Needed: 400,000 linings a year for the winding slots of a stepper motor, eight in each. The lining separates tightly wound copper from the steel and must still let heat through.

- Slot: bounded by two poles 10 mm wide and 45° apart, by the backs of the pole shoes at radius 28.8 mm and by the yoke at radius 38.7 mm. Corners are rounded 0.5 mm.
- The 2.8 mm slot mouth must stay open for the winding needle.
- Stack length 82.5 mm. Beyond each end, an insulator's rebate offers 2.3 mm of depth.
- 48 to 80 V DC supply; insulation class B, 130 °C.
- Each coil sends about 6.8 W through the lining, mostly into 1,600 mm² of pole flank. The lining may cost 10 K at most.
- It goes in from one end, before the insulators.

Heat sets the thickness and class B the material. Polyester film of 0.25 mm drops 6.8 W × 0.25 mm / (0.2 W/m K × 1,600 mm²), about 5 K, half of what is allowed. A moulded lining would have to be several times thicker to fill over this length.

The liner is a plain rectangle cut with a steel-rule die and folded hot, so the tool is cheap and waste is small. Four folds of 0.4 mm radius and a curved back follow the yoke, both pole flanks and the backs of the shoes. The two lips stop at the slot mouth and leave it open.

At 86.5 mm long it stands 2 mm out of each end of the stack, inside the insulators' rebates with 0.3 mm to spare. That overlap covers the steel edge, where wire would otherwise touch first. Play to the slot walls is only 0.02 mm, since air conducts heat about eight times worse than the film.

The part in CadQuery (millimetres):

```python
"""Slot liner."""

from math import asin, cos, degrees, radians, sin, tan
import cadquery as cq

SHEET = 0.5
STATOR_SHEETS = 165  # nominal: the die gauges the strip and adds or drops sheets, so the stack's height holds within 0.25
STACK_L = STATOR_SHEETS * SHEET
ROTOR_D, AIR_GAP = 52, 0.1
BORE_D = ROTOR_D + 2 * AIR_GAP
TEETH, TOOTH_SHARE = 50, 0.4
TOOTH_PITCH = 360 / TEETH
POLES, POLE_TEETH, POLE_W = 8, 6, 10
POLE_PITCH = 360 / POLES
SHOE_ANGLE = (POLE_TEETH - 1 + TOOTH_SHARE) * TOOTH_PITCH / 2
SHOE_R = 28.8
YOKE_R = 38.7
LINER_T = 0.25
LINER_OUT = 2
LINER_FOLD_R = 0.4
LINER_PLAY = 0.02
LINER_L = STACK_L + 2 * LINER_OUT


def turned(point, angle):
    """A point of the plane, turned about the origin."""
    x, y = point
    a = radians(angle)
    return x * cos(a) - y * sin(a), x * sin(a) + y * cos(a)


def polar(radius, angle):
    return turned((radius, 0), angle)


def bent_line(corners, radii):
    """Straights from corner to corner, with an arc of its own radius at each inner corner."""
    corners = [cq.Vector(*c) for c in corners]
    line = cq.Workplane("XY").moveTo(corners[0].x, corners[0].y)
    for before, corner, after, radius in zip(corners, corners[1:], corners[2:], radii):
        come, go = (corner - before).normalized(), (after - corner).normalized()
        half = come.getAngle(go) / 2
        first, last = corner - come * (radius * tan(half)), corner + go * (radius * tan(half))
        middle = corner + (go - come).normalized() * (radius * (1 / cos(half) - 1))
        line = line.lineTo(first.x, first.y).threePointArc((middle.x, middle.y), (last.x, last.y))
    return line.lineTo(corners[-1].x, corners[-1].y).wire()


SLOT_OPENING = BORE_D * sin(radians(POLE_PITCH / 2 - SHOE_ANGLE))


def liner_corners():
    """The middle line of a slot liner about the y axis: its corners, and the radius at each."""
    gap = LINER_PLAY + LINER_T / 2
    side, shoe, yoke = POLE_W / 2 + gap, SHOE_R + gap, YOKE_R - gap
    lip, back = 15, 9  # degrees from the pole's middle, where the lip touches the shoe and the back leaves the yoke
    tip = POLE_PITCH / 2 - degrees(asin(SLOT_OPENING / 2 / SHOE_R))
    folds = [(-side, (radius - side * sin(radians(a))) / cos(radians(a))) for radius, a in ((shoe, lip), (yoke, back))]
    half = [turned(point, -POLE_PITCH / 2) for point in (polar(shoe / cos(radians(tip - lip)), 90 + tip), *folds)]
    apex = (0, yoke / cos(radians(POLE_PITCH / 2 - back)))
    return half + [apex] + [(-x, y) for x, y in half[::-1]], [LINER_FOLD_R, LINER_FOLD_R, yoke, LINER_FOLD_R, LINER_FOLD_R]


path = bent_line(*liner_corners())
start = cq.Plane(origin=path.val().startPoint(), xDir=(0, 0, 1), normal=path.val().tangentAt(0))
liner = cq.Workplane(start).center(LINER_L / 2, 0).rect(LINER_L, LINER_T).sweep(path)

result = liner
```
